Design the motor gear for the forearm roll axis of a robot. It sits on a servo motor shaft 14 mm in diameter, which stands 30 mm out of the motor's flange and has a 5 mm key. The motor's pilot rises 3 mm above the flange. The shaft's 20 mm collar, on which the motor's oil seal runs, ends 4 mm above the flange.

The mating gear has 48 teeth, module 1.5, 20° pressure angle, and runs 54 mm from the motor's axis. Its teeth lie 14 to 26 mm from the flange. The axis needs a 2:1 reduction here.

Motor torque is 1.3 N m continuous and 3.8 N m at peak, in both directions, at up to 5700 rpm. The gear runs in grease. It enters with the motor through a 50 mm bore, and nobody can reach its end face afterwards. 300 a year.

A 2:1 step at 54 mm centres fixes 24 teeth of module 1.5, with a tip diameter of 39 mm. That passes the 50 mm bore.

At peak the teeth carry 3.8 / 0.018 = 211 N. Over 11.5 mm of shared width that is only about 36 MPa of bending, so wear decides. The pitch line runs at nearly 11 m/s and the load reverses. Hence 16MnCr5, turned, hobbed and case-hardened on the teeth, with the bore ground afterwards so that they run true.

The teeth stand 14.5 to 27 mm from the flange. Below them a 28 mm hub reaches down to the shaft's collar at 4 mm, just clear of the motor's pilot. It is slim enough to pass the big gear's tips by 2.5 mm.

The key carries the torque. An M4 set screw in the hub, opposite the key, holds the gear along the shaft. Only the teeth are hardened, so its thread stays soft.

The model, in CadQuery:

```python
"""J4 pinion."""

import math
import cadquery as cq

LEAD_IN = 0.5
J4_MOTOR_PILOT_H, J4_MOTOR_SHAFT, J4_MOTOR_KEY = 3, 14, 5
KEY_DEPTH = {2: 1, 3: 1.4, 4: 1.8, 5: 2.3, 6: 2.8}  # DIN 6885, in the hub
J4_PINION = (1.5, 24, 0.06)  # module, teeth, backlash


def polar(r, angle):
    return (r * math.cos(math.radians(angle)), r * math.sin(math.radians(angle)))


def keyway(bore, width, depth, low, high):
    return cq.Workplane("XY", origin=(0, 0, low)).box(bore / 2 + depth, width, high - low, centered=(False, True, False))


def flank(pitch_r, teeth, module, backlash, radii):
    """(radius, half the tooth's angle) along a 20 degree involute."""
    pressure = math.radians(20)
    base, involute = pitch_r * math.cos(pressure), lambda a: math.tan(a) - a
    at_pitch = (math.pi * module - 2 * backlash) / (4 * pitch_r) + involute(pressure)
    return [(r, math.degrees(at_pitch - involute(math.acos(min(base / r, 1))))) for r in radii]


def gear_outline(workplane, module, teeth, backlash):
    """A tooth stands on +x."""
    r = module * teeth / 2
    root, tip = r - 1.25 * module, r + module
    low = max(r * math.cos(math.radians(20)), root + 0.3 * module)
    side = flank(r, teeth, module, backlash, [low, (low + tip) / 2, tip])
    foot = min(side[0][1] + math.degrees(0.22 * module / root), 180 / teeth - math.degrees(0.1 * module / root))
    outline = workplane.moveTo(*polar(root, -foot))
    for k in range(teeth):
        a = k * 360 / teeth
        if k:
            outline = outline.lineTo(*polar(root, a - foot))
        rising = [polar(q, a - half) for q, half in side]
        falling = [polar(q, a + half) for q, half in reversed(side)]
        outline = (
            outline.lineTo(*rising[0])
            .threePointArc(rising[1], rising[2])
            .threePointArc(polar(tip, a), falling[0])
            .threePointArc(falling[1], falling[2])
            .lineTo(*polar(root, a + foot))
        )
    return outline.close()


def tip_r(gear):
    module, teeth, _ = gear
    return module * (teeth / 2 + 1)


def tooth_gaps(gear, low, high):
    """The gaps between a spur gear's teeth."""
    blank = cq.Workplane("XY", origin=(0, 0, low)).circle(tip_r(gear) + 2)
    return gear_outline(blank, *gear).extrude(high - low)


J4_PINION_TEETH, J4_PINION_HUB, J4_PINION_SCREW = (14.5, 27), 28, 9

hub = (
    cq.Workplane("XY", origin=(0, 0, J4_MOTOR_PILOT_H + 1))
    .circle(J4_PINION_HUB / 2)
    .extrude(J4_PINION_TEETH[0] - J4_MOTOR_PILOT_H - 1)
    .faces("<Z")
    .edges()
    .chamfer(LEAD_IN)
)
rim = (
    cq.Workplane("XY", origin=(0, 0, J4_PINION_TEETH[0]))
    .circle(tip_r(J4_PINION))
    .extrude(J4_PINION_TEETH[1] - J4_PINION_TEETH[0])
    .edges("%CIRCLE")
    .chamfer(LEAD_IN)
)
blank = (
    hub.union(rim)
    .faces(">Z")
    .workplane(origin=(0, 0, 0))
    .hole(J4_MOTOR_SHAFT)
    .edges("%CIRCLE")
    .edges(cq.selectors.RadiusNthSelector(0))
    .chamfer(LEAD_IN)
)
screw = cq.Workplane("YZ", origin=(0, 0, J4_PINION_SCREW)).circle(2).extrude(-16)

result = (
    blank.cut(tooth_gaps(J4_PINION, J4_PINION_TEETH[0] - 1, J4_PINION_TEETH[1] + 1))
    .cut(keyway(J4_MOTOR_SHAFT, J4_MOTOR_KEY, KEY_DEPTH[J4_MOTOR_KEY], 0, 30))
    .cut(screw)
)
```
